A reaction wheel's shaft runs in two ball bearings inside a fixed tower. The part closes the tower and holds the upper bearing. Heights are from the tower's top face, up positive.

- Tower: 64 mm outside, bore 50.05 mm, with three M3 threads on a 57 mm circle.
- Bearing: 26 mm outside, 8 mm wide, from −3 to +5 mm. Its outer ring must be free to slide; the lower bearing's outer ring is bonded in the tower and holds the shaft endwise.
- A wave washer, 25.6 mm outside and 21.4 mm inside, presses on the upper bearing's outer ring with 40 N at a height of 1.4 mm.
- A spacer of 14 mm turns with the shaft above the bearing.
- The flywheel turns at up to 4,300 rpm, with its underside at +12 mm.
- The rotor weighs about 2 kg and sees 5 g in launch.
- Vacuum-tight housing around it, dry inside.
- Eight a year.

Everything here is concentric, so the cap is turned from aluminium 6061-T6.

A spigot of 50, 3 long, centres it in the tower's bore with 0.05 of play. A bore of 26.02 takes the bearing; the 0.02 lets the outer ring slide under the washer's 40 N. The bore ends 9.4 above the bearing's lower face, which is the bearing's 8 plus the washer's 1.4, so the preload is set by turning alone.

The lip above the washer has a hole of 20. It covers the washer and still clears the 14 spacer by 3 all round.

A flange 5 thick takes three M3 screws, drilled in a jig. The middle rises to a boss 40 across, which holds the washer and the lip and stays inside the screw heads. Its top is at +10, 2 under the flywheel.

The part in build123d (millimetres):

```python
"""Bearing cap. The tower's top face is at z = 68 here; up is positive."""

import math
from build123d import *

CLEAR = {3: 3.4, 4: 4.5, 5: 5.5, 6: 6.6, 8: 9, 10: 11}
LEAD_IN = 0.5
DOWN = (Align.CENTER, Align.CENTER, Align.MAX)
TOWER_D = 64
TOWER_TOP = 68
BEARING_D = 26
BEARING_W = 8
UPPER_BEARING = 65
CAP_T, CAP_BOSS, CAP_TOP, CAP_PCD = 5, 40, 78, 57


def circle_of(diameter, count, first=0):
    turns = [math.radians(first + 360 * k / count) for k in range(count)]
    return [(diameter / 2 * math.cos(t), diameter / 2 * math.sin(t)) for t in turns]


FRAMELESS_MOTOR_OD = 50  # the spigot's diameter, and that of the motor's stator, which sits lower in the same bore
WAVE_WASHER_HIGH = 1.4


def drill(spots, d, depth, z=0):
    """Holes from height z of the current plane downward."""
    with Locations(*[(x, y, z) for x, y in spots]):
        Cylinder(d / 2, depth, align=DOWN, mode=Mode.SUBTRACT)


def turned(*points):
    """The half section (radius, height) of a round piece."""
    with BuildSketch(Plane.XZ) as half:
        with BuildLine():
            Polyline(*points, close=True)
        make_face()
    return half.sketch


seat, floor, pilot = BEARING_D / 2 + 0.01, UPPER_BEARING + BEARING_W + WAVE_WASHER_HIGH, FRAMELESS_MOTOR_OD / 2
with BuildPart() as cap:
    revolve(turned((seat + LEAD_IN, UPPER_BEARING), (pilot - LEAD_IN, UPPER_BEARING), (pilot, UPPER_BEARING + LEAD_IN), (pilot, TOWER_TOP), (TOWER_D / 2, TOWER_TOP), (TOWER_D / 2, TOWER_TOP + CAP_T),
                   (CAP_BOSS / 2, TOWER_TOP + CAP_T), (CAP_BOSS / 2 - 2, CAP_TOP), (seat - 3, CAP_TOP), (seat - 3, floor), (seat, floor), (seat, UPPER_BEARING + LEAD_IN)), Axis.Z)
    drill(circle_of(CAP_PCD, 3), CLEAR[3], CAP_T, TOWER_TOP + CAP_T)

result = cap.part
```
